A robot's floor stand has a 16 mm steel deck carried at its corners. It also needs a support near the middle of each short side, so that the deck doesn't sag between the corners. Design that support; two per stand make 3,000 a year.

It fills the height between the deck's underside, 114 mm above the floor, and the top of a steel floor pad that is 8 mm thick and 130 × 190 mm. It stands at the pad's centre. Allow for the whole machine's weight, 3.4 kN, on one support, plus 1.3 kN from the robot's jerks. Both joints must be permanent and closed against dirt and water.

At 4.7 kN strength hardly matters, so the cheapest stock with a broad seat wins: 100 mm square box tube with a 5 mm wall, in S235. Its section of about 1,800 mm² sees 2.6 MPa. On the pad it leaves 15 mm at two sides and 45 mm at the others for the weld.

The length is 114 − 8 = 106 mm, sawn square, with no machining.

Welding all round at both ends closes the joints, but it also traps air that expands and blows through the last of the bead. A 6 mm hole in one wall, 50 mm up from the pad, lets it out. It is the only feature. The leg is painted together with the deck. Once the paint is dry, and before the stand is set down, a plastic plug for a 6 mm hole is pushed in, with ribs that grip in the 5 mm wall. Without it, water could get in and stand up to 47 mm deep on the bare inside of the lower joint.

CAD program (CadQuery, mm):

```python
"""Middle leg. It stands on z = 0, the top of the floor pad, 8 mm above the floor."""

import cadquery as cq

DECK_TOP = 130
PLATE = 16
LEG = 100
LEG_WALL = 5
FLOOR_PAD_T = 8

side = LEG
wall = LEG_WALL
length = DECK_TOP - PLATE - FLOOR_PAD_T

bore = (
    cq.Workplane("XY")
    .rect(side - 2 * wall, side - 2 * wall)
    .extrude(length)
    .edges("|Z")
    .fillet(wall)
)
tube = (
    cq.Workplane("XY")
    .rect(side, side)
    .extrude(length)
    .edges("|Z")
    .fillet(2 * wall)
    .cut(bore)
)

# a ribbed plastic plug closes it after painting
vent = cq.Workplane("XZ", origin=(0, side / 2, 50)).circle(6 / 2).extrude(wall)

result = tube.cut(vent)
```
